- Closes the dry box of a pool cleaner and carries its motors. IP68 at 2 m.
- Datum: pool floor z = 0, x along travel, centreline y = 0; mm.
- Box: rim at z = 88, outline 162 x 104 with R22 corners, x = -72 to 90, a rubber cord along it, and a flange 10 wide outside with 12 screw holes.
- Three motors hang below, 220 g each, shafts at (66, 0) and (-46, ±27): nose 13 x 4.5, two M3 holes 25 apart along x, peak 0.2 N m. Each 5 mm shaft passes up through two seals, 12 across and 4 high.
- Shell: screw points at z = 107, (-52, ±70) and (62, ±72). Its window, 58.0 x 27.8 at z = 118, centred on x = 12.3, centres the unit.
- Button (x = 15) and M8 charge socket (x = 31.8) must come up to z = 153.4; signal lamps in the dry below must be seen from above.
- Two water probes, shouldered M3 screws, pass through at (62, ±36); no puddle may bridge them.
- Two circuit boards hang from the lid, each 1.6 thick: the main board with its top at z = 84, screws at (-19, ±40) and (38, ±40); the board of button and lamps with its top at z = 142.1, screws at (7, -6.2) and (23, 6.2).
- 50,000 a year.

The lamps sit in the dry and must be seen, so the lid is clear PC, injection moulded.

At 2 m the water presses on 0.0164 m² with 322 N. That helps the cord seal but bends the plate, which is 3 thick. A wall 5 high above the cord and three cross ribs stiffen it.

A hollow mast with walls of about 2.4 rises to z = 153.4 and carries button, socket and lamps. At the shell's window it has 0.15 of play a side, so it also centres the unit.

Each motor's nose sits in a 13 bore, in line with the seal bore above. That bore has only half a degree of draft, spread about 12 mm, so both seals are gripped nearly alike.

PC cracks under lasting stress. The motor screws' holes are therefore 4.3 wide, for a shouldered screw, with a recess 7.1 across for an O-ring. Four bosses reach up to the shell at z = 107.

CAD program (build123d, mm):

```python
"""Box lid."""

import functools
import math
from build123d import *

WALL = 2.5
LARGE, MEDIUM, SMALL = (3.5, 13, 2.9, 3.9, 7.2), (2.9, 9.5, 2.4, 3.3, 6), (2.2, 6.5, 1.9, 2.5, 4.8)
TOWER_D, TOWER_BORE = 12, 7.8
UNIT_SCREWS = [(-52, 70), (62, 72)]
UNIT_SEAT = 107
PUMPS = {"front": (66, 0), "left": (-46, 27), "right": (-46, -27)}
NOSE_D = 13
NOSE_H = 4.5
MOTOR_HOLES = 12.5
SHAFT_D = 5
SEAL_D = 12
SEAL_H = 4
SEAL_SEAT = 94.5
SHOULDER_D = 4
SHOULDER_L = 3.05
RING_CORD, RING_SQUEEZED, RING_ROOM = 1.2, 0.94, 3.1  # O-rings of the motor screws, the water probes and the socket; the seat is wider than the ring's bore by the room
BUTTON_X = 15
PAD_PEG = (6.8, 0)
BUTTON_BORE = 11
SLEEVE = (7.5, 8.5, 4.5)
SOCKET_X = 31.8
SOCKET_D = 8
SOCKET_FLAT = 3.6
SOCKET_PANEL = 3.9
BOX_X = (-72, 90)
BOX_HALF = 52
BOX_R = 22
BOX_TOP = 88
BOX_WALL = 3
FLANGE = 10
LID_TOP = 91
LID_SCREWS = [(-78, 0), (-69.8, 49.8), (-30, 58), (9, 58), (48, 58), (87.8, 49.8), (96, 0)]
MAST_X = (-17, 41.6)
MAST_HALF = 14.2
MAST_TOP = 153.4
PROBES, LID_DRAINS = [(62, 36)], (-30, 9, 23, 48)
BOARD_T = 1.6
BOARD_TOP = 84
BOARD_SCREWS = [(-19, 40), (38, 40)]
PANEL_Z = 140.5
PANEL_SCREWS = [(7, -6.2), (23, 6.2)]


def paired(spots):
    return [(x, side * y) for x, y in spots for side in ((1, -1) if y else (1,))]


def polygon(points, r=0.0):
    face = Face(Wire.make_polygon(points))
    return face.fillet_2d(r, face.vertices()) if r else face


def oblong(x0, x1, y0, y1, r=0.0):
    return polygon([(x0, y0), (x1, y0), (x1, y1), (x0, y1)], r)


def centred(length, width, r=0.0):
    return oblong(-length / 2, length / 2, -width / 2, width / 2, r)


def box_plan(out):
    return oblong(BOX_X[0] - out, BOX_X[1] + out, -BOX_HALF - out, BOX_HALF + out, BOX_R + out)


def mast_plan(out):
    return oblong(MAST_X[0] - out, MAST_X[1] + out, -MAST_HALF - out, MAST_HALF + out, 6 + out)


def tapered(face, root, tip, draft=1.0):
    """The face, drawn from height root to height tip, and narrowing on the way."""
    face, way = Pos(0, 0, root) * face, Vector(0, 0, tip - root)
    face = face if face.normal_at().dot(way) > 0 else -face
    return Solid.extrude_taper(face, way, draft) if draft else Solid.extrude(face, way)


def pad(face, root, tip, draft=1.0, at=(Location(),), mode=Mode.ADD):
    solid = tapered(face, root, tip, draft)
    add([place * solid for place in at], mode=mode)


def pocket(face, mouth, floor, draft=1.0, at=(Location(),)):
    pad(face, mouth, floor, draft, at, Mode.SUBTRACT)


def boss(spots, d, root, tip, draft=1.0, mode=Mode.ADD):
    """Round bosses, d across at the tip."""
    h, way = abs(tip - root), (0, 0, tip - root)
    planes = [Plane((x, y, root), z_dir=way) for x, y in spots]
    add([Solid.make_cone(d / 2 + h * math.tan(math.radians(draft)), d / 2, h, p) if draft else Solid.make_cylinder(d / 2, h, p) for p in planes], mode=mode)


def bore(spots, d, mouth, floor, draft=0.0):
    boss(spots, d, mouth, floor, draft, Mode.SUBTRACT)


def pilot(spots, screw, mouth, floor):
    """Cored holes for a screw that cuts its own thread."""
    bore(spots, screw[2] - 0.1, mouth, floor, 0.52)


def places(spots):
    return [Pos(x, y) for x, y in spots]


def d_plan(d, flat_at):
    """A round section with one flat, which faces +x."""
    y = math.sqrt(d * d / 4 - flat_at * flat_at)
    return Face(Wire([Edge.make_three_point_arc((flat_at, y), (-d / 2, 0), (flat_at, -y)), Edge.make_line((flat_at, -y), (flat_at, y))]))


SOCKET_SEAT = MAST_TOP - SOCKET_PANEL
CUP_FLOOR = MAST_TOP - SLEEVE[2]
MOTOR_SCREWS = [(x + side * MOTOR_HOLES, y) for x, y in PUMPS.values() for side in (1, -1)]


@functools.cache
def make_box_lid():
    pumps, ears, roof = list(PUMPS.values()), paired(UNIT_SCREWS), MAST_TOP - 2.4
    socket, button, sealed = [(SOCKET_X, 0)], [(BUTTON_X, 0)], MOTOR_SCREWS + paired(PROBES)
    with BuildPart() as lid:
        with BuildSketch(Plane.XY.offset(BOX_TOP)):
            add(box_plan(FLANGE))
            for x, y in UNIT_SCREWS:
                with Locations((x, 0)):
                    SlotCenterToCenter(2 * y, 17, rotation=90)
        extrude(amount=LID_TOP - BOX_TOP)
        pad(box_plan(1), LID_TOP, LID_TOP + 5)  # stiffening wall over the gasket
        pocket(box_plan(-0.8), LID_TOP + 5, LID_TOP)
        pocket(centred(4, 4), LID_TOP + 5, LID_TOP, 1, places(paired([(x, BOX_HALF) for x in LID_DRAINS])))  # no puddle stays to bridge the water probes
        pad(centred(1.9, 2 * BOX_HALF), LID_TOP, LID_TOP + 5, 1, places([(-10, 0), (12, 0), (34, 0)]))
        for x, y in UNIT_SCREWS:
            pad(oblong(x - 1, x + 1, BOX_HALF - 0.5, y), LID_TOP, LID_TOP + 10, 1, [Location(), Pos(2 * x, 0) * Rot(0, 0, 180)])
        pad(box_plan(-BOX_WALL - 0.3), BOX_TOP, BOX_TOP - 2.5, 3)  # spigot in the box's mouth
        pocket(box_plan(-BOX_WALL - 1.9), BOX_TOP - 2.5, BOX_TOP, 0)
        boss(ears, TOWER_D, LID_TOP, UNIT_SEAT)
        bore(ears, TOWER_BORE, BOX_TOP, UNIT_SEAT - WALL, 1)
        bore(ears, LARGE[3] + 0.5, UNIT_SEAT - WALL, UNIT_SEAT)
        pad(mast_plan(0), LID_TOP, MAST_TOP)  # the mast brings button, lamps and socket up to the deck
        pocket(mast_plan(-2.35), BOX_TOP, roof)
        boss(socket, 13.6, roof, SOCKET_SEAT)
        boss(button, BUTTON_BORE + 4.6, roof, CUP_FLOOR - 1.4)
        boss(PANEL_SCREWS, SMALL[4], roof, PANEL_Z + BOARD_T)
        pocket(d_plan(SOCKET_D + 0.2, SOCKET_FLAT + 0.1), MAST_TOP, SOCKET_SEAT, 0, places(socket))
        bore(socket, SOCKET_D + 0.2, SOCKET_SEAT, SOCKET_SEAT + RING_CORD + 0.3)
        bore(socket, SOCKET_D + RING_ROOM, SOCKET_SEAT, SOCKET_SEAT + RING_SQUEEZED)
        bore(button, BUTTON_BORE, MAST_TOP, CUP_FLOOR, 0.55)  # cup for the button's bung
        bore(button, BUTTON_BORE, MAST_TOP, MAST_TOP - 0.5, 35)
        bore(button, 5.5, CUP_FLOOR, CUP_FLOOR - 1.4)
        bore([PAD_PEG], 1.8, MAST_TOP, MAST_TOP - 1.2)
        pilot(PANEL_SCREWS, SMALL, PANEL_Z + BOARD_T, roof)
        boss(paired(BOARD_SCREWS), SMALL[4], BOX_TOP, BOARD_TOP)
        pilot(paired(BOARD_SCREWS), SMALL, BOARD_TOP, BOARD_TOP + SMALL[1] - 1)
        boss(pumps, 16.2, LID_TOP, SEAL_SEAT + 2 * SEAL_H + 0.5)
        bore(pumps, NOSE_D + 0.06, BOX_TOP, BOX_TOP + NOSE_H + 0.3, 0.52)
        bore(pumps, SHAFT_D + 0.8, BOX_TOP, SEAL_SEAT)
        bore(pumps, SEAL_D - 0.07, SEAL_SEAT + 2 * SEAL_H + 0.5, SEAL_SEAT, 0.52)  # the least draft, about the nominal size at mid depth
        bore(pumps, SEAL_D, SEAL_SEAT + 2 * SEAL_H + 0.5, SEAL_SEAT + 2 * SEAL_H - 0.3, 25)
        bore(sealed, SHOULDER_D + 0.3, BOX_TOP, LID_TOP)
        bore(sealed, SHOULDER_D + RING_ROOM, LID_TOP, BOX_TOP + SHOULDER_L - RING_SQUEEZED)
        bore(paired(LID_SCREWS), MEDIUM[3], BOX_TOP, LID_TOP)
    return lid.part


result = make_box_lid()
```
